Planet gear for the joint drives of a moving figure. Each drive has three, and with five drives that makes 15 a year.

It meshes with a steel sun of 12 teeth and a sintered nylon ring of 72, both module 1 and 20 degrees, on a centre distance of 21 mm from the sun. The sun's profile is shifted by +0.3, the ring's by -0.3. The sun's teeth are 16 mm long. The planet turns on a fixed steel pin of 6 mm, between two faces 17 mm apart.

Each mesh carries up to 220 N. The motion is slow, at most 25 turns a minute, back and forth, six hours a day. The drive is closed, sits near an audience and should be quiet. Some free play at the teeth is acceptable.

Thirty teeth fill the space between sun and ring. A profile shift of -0.3 cancels the sun's, so the centre distance stays at 21 mm.

Acetal slides well on a steel pin and against nylon, and is quiet. With 16 mm of width, 220 N gives 14 MPa before the tooth's form is counted and roughly 40 MPa at the root. Acetal breaks near 65, but sun and ring bend each tooth to opposite sides in every turn, up to 9000 times a day, and over a million such bends it bears only about 30. At full load the root is therefore a third over what acetal can last at. Before any are made, the material must change to case-hardened steel 16MnCr5, to the same sizes, on a hardened pin and in grease: it is louder than acetal, but bears 40 MPa several times over. Wear has to be tested.

The blank is turned and the teeth hobbed, because a printed tooth would be too rough for a mesh that reverses all day. The teeth are thinned by 0.1 mm for running play.

No bearing is needed: two meshes press the bore with 440 N, or 4.6 MPa over 6 x 16 mm. It is bored 6.1 mm, with a lead-in at one end, and has 0.5 mm free at each face.

The model, in build123d:

```python
"""Planet."""

import functools
import math
from build123d import *

LEAD = 0.5  # lead-in chamfer


def arc(angles, r, centre=(0, 0)):
    return [(centre[0] + r * math.cos(math.radians(a)), centre[1] + r * math.sin(math.radians(a))) for a in angles]


CENTRE = [(0, 0)]
MODULE = 1
PLANET_TEETH = 30
SHIFT = 0.3
BACKLASH = 0.1
PIN_D = 6
PLANET_PLAY = 0.1
TEETH_Z = (16, 32)


def outline(points, radius=0):
    with BuildSketch() as sketch:
        Polygon(*points, align=None)
        if radius:
            fillet(sketch.vertices(), radius)
    return sketch.sketch


@functools.cache
def involute(module, teeth, shift, thinner, inside=False):
    """A spur gear of 20 degrees with a tooth on +x, or the spaces of a ring gear."""
    pitch, pressure = module * teeth / 2, math.radians(20)
    root, tip = pitch - module * ((1 if inside else 1.25) - shift), pitch + module * ((1.25 if inside else 1) + shift)
    base = pitch * math.cos(pressure)
    rolled = lambda angle: math.tan(angle) - angle
    half = lambda r: math.degrees((module * (math.pi / 2 + 2 * shift * math.tan(pressure)) - thinner) / (2 * pitch)
                                  + rolled(pressure) - rolled(math.acos(min(base / r, 1))))
    radii, edges = (max(base, root), (max(base, root) + tip) / 2, tip), []
    for k in range(teeth):
        middle, following = k * 360 / teeth, (k + 1) * 360 / teeth
        rise, fall = ([arc([middle + side * half(r)], r)[0] for r in radii] for side in (-1, 1))
        left, right, onward = arc((middle - half(root), middle + half(root), following - half(root)), root)
        tooth = [Edge.make_three_point_arc(*rise), Edge.make_line(rise[2], fall[2]), Edge.make_three_point_arc(*fall[::-1])]
        if root < base:
            tooth = [Edge.make_line(left, rise[0]), *tooth, Edge.make_line(fall[0], right)]
        edges += [*tooth, Edge.make_line(right, onward)]
    return Face(Wire(edges))


def slab(sketch, z0, z1, on=Plane.XY, mode=Mode.ADD):
    extrude(on.offset(z0) * sketch, z1 - z0, dir=on.z_dir, mode=mode)


def turned(profile, at=CENTRE, on=Plane.XY, mode=Mode.ADD):
    """A profile of (radius, z), revolved."""
    body = Solid.revolve((Plane.XZ * outline(profile)).face(), 360, Axis.Z)
    with Locations(*[on.location * Pos(x, y) for x, y in at]):
        add(body, mode=mode)


def seat(d, mouth, floor, at=CENTRE, on=Plane.XY):
    """A bore with a lead-in at its mouth."""
    inward = math.copysign(LEAD, floor - mouth)
    turned([(0, mouth), (d / 2 + LEAD, mouth), (d / 2, mouth + inward), (d / 2, floor), (0, floor)], at, on, Mode.SUBTRACT)


with BuildPart() as planet:
    slab(involute(MODULE, PLANET_TEETH, -SHIFT, BACKLASH), *TEETH_Z)
    seat(PIN_D + PLANET_PLAY, *TEETH_Z[::-1])

result = planet.part
```
